- Locks the door of a tape cassette until a recorder's probe presses it.
- Datum: x outward and z up from the hinge line; y from the cassette's rear.
- Bearings: 3.3 mm notches at y 78.2 to 79.7 and 98.6 to 100.1.
- Side wall: x 3.2 to 4.7, with openings 4.6 wide at y 82.5 (probe) and 96 (door), z -17.5 to -11.7.
- Door ear: x 5.2 to 6.7, notched from y 93.2 to 98.8. Opening, it moves forward and up; shutting, it must push past unaided.
- Probe: at most 1 N and 2.5 mm. Ribs stop the swing at 8 degrees; a pen may press 30 N.
- Spring: 2.7 mm bore, at y 93, z -6, pushing outward with 0.67 N.
- Keep clear: a 3.5 mm light beam at y 87.1, z -7.5; a socket 6.4 wide at y 89, up to z -15.2.
- 10 million a year.

Button and tooth have to move together, so both stand on one acetal plate, 1.6 mm thick, hung from a 3 mm axle. The mould parts through the axle.

Both are 4 mm square and reach x 6.4, just inside the ear's outer face. The button's middle is 14 mm below the axle, so it needs 0.67 × 6/14 = 0.3 N. At 8 degrees it has moved 2.0 mm, and the tooth's tip is at x 4.2, clear of the ear at 5.2.

The tooth's rear face blocks the notch's rear flank. Its front and upper edges are ramped, 3.4 mm along and 1.8 mm deep, so that the shutting ear pushes it aside.

A 4.7 mm square opening passes the light. A cut in the lower edge clears the socket by 0.6 mm. A small pad rests on the wall, and a 2.7 mm peg holds the spring's end.

The part in CadQuery (millimetres):

```python
"""Door latch. The program's x, y and z are the brief's y, z and x: along the axle, up and outward."""

import math
import cadquery as cq

HEIGHT = 25
NOSE_X = 91.5
WALL = 1.5
RIB = 1.2
DRAFT = 0.6
PLAY = 0.3
SLOPE = math.tan(math.radians(DRAFT))
SEAM = HEIGHT / 2
DECK = 21.7
FRONT = 100.1
SILL_Z = 4.8
LAMP = (0, 78)
BEAM_SLOPE = math.tan(math.radians(6))
BEAM_W = 3.5
DATUM = (82.5, 89)
DATUM_D = 4
EAR_R = 5
PIVOT_Z = HEIGHT - EAR_R
PIVOT_D = 3
PAD_D = 2.5
LATCH_X = 86.8
LATCH_Y0 = 80
LATCH_Y1 = 98
LATCH_Z = 4
LATCH_T = 1.6
KEY = 4
KEY_REACH = 6.4
BUTTON_Y = 82.5
TOOTH_Y = 96
RAMP = (3.4, 1.8)
COIL_Y = 93
COIL_Z = 14
COIL_D = 3.2
COIL_WIRE = 0.25
PILLAR_Y = LATCH_Y0 - PLAY - RIB

bottom = LATCH_Z - PIVOT_Z
keys = [(y, bottom + KEY / 2) for y in (BUTTON_Y, TOOTH_Y)]

# lets the end sensor's light pass
window = (
    cq.Workplane("XY")
    .box(BEAM_W + RIB, BEAM_W + RIB, 2 * LATCH_T)
    .edges("|Z")
    .fillet(RIB)
    .translate((LAMP[1] + LATCH_X * BEAM_SLOPE, SEAM - PIVOT_Z, 0))
)
# passes over the locating socket
notch = (
    cq.Workplane("XY")
    .box(DATUM_D + 2 * (RIB + 2 * PLAY), 2 * (RIB + 2 * PLAY), 2 * LATCH_T)
    .edges("|Z")
    .fillet(2 * PLAY)
    .translate((DATUM[1], SILL_Z - RIB - PIVOT_Z, 0))
)
plate = (
    cq.Workplane("XY")
    .center((LATCH_Y0 + LATCH_Y1) / 2, bottom / 2)
    .rect(LATCH_Y1 - LATCH_Y0, -bottom)
    .extrude(LATCH_T / 2, both=True)
    .cut(window)
    .cut(notch)
)
pivot = (
    cq.Workplane("YZ")
    .workplane(offset=PILLAR_Y)
    .circle(PIVOT_D / 2)
    .extrude(FRONT - PLAY - PILLAR_Y)
)

# button and ramped tooth, cored from behind
key_height = KEY_REACH - LATCH_T / 2
buttons = (
    cq.Workplane("XY")
    .workplane(offset=LATCH_T / 2)
    .pushPoints(keys)
    .rect(KEY, KEY)
    .extrude(key_height, taper=DRAFT)
)
tooth_x, tooth_y = keys[1]
tip_x = tooth_x + KEY / 2 - key_height * SLOPE
side_x = tip_x + RAMP[1] * SLOPE
ramp = (
    cq.Workplane("XZ", origin=(0, tooth_y, 0))
    .polyline([(tip_x - RAMP[0], KEY_REACH), (side_x, KEY_REACH - RAMP[1]), (side_x, KEY_REACH)])
    .close()
    .extrude(KEY, both=True)
)
buttons = buttons.cut(ramp).cut(ramp.rotate((tooth_x, tooth_y, 0), (tooth_x, tooth_y, 1), 90))
cores = (
    cq.Workplane("XY")
    .workplane(offset=-LATCH_T / 2)
    .pushPoints(keys)
    .circle(KEY / 2 - RIB)
    .extrude(KEY_REACH / 2 + LATCH_T / 2, taper=DRAFT)
)

# pad that rests on the wall
pad = (
    cq.Workplane("XY")
    .center((BUTTON_Y + TOOTH_Y) / 2, bottom + KEY)
    .circle(PAD_D / 2)
    .extrude(NOSE_X - WALL - (DECK - LATCH_Z - KEY + PAD_D / 2) * SLOPE - LATCH_X)
)
# peg that the spring's end coil grips
peg = (
    cq.Workplane("XY")
    .center(COIL_Y, COIL_Z - PIVOT_Z)
    .circle(COIL_D / 2 - COIL_WIRE)
    .extrude(-LATCH_T / 2 - RIB)
)

result = plate.union(pivot).union(buttons).cut(cores).union(pad).union(peg)
```
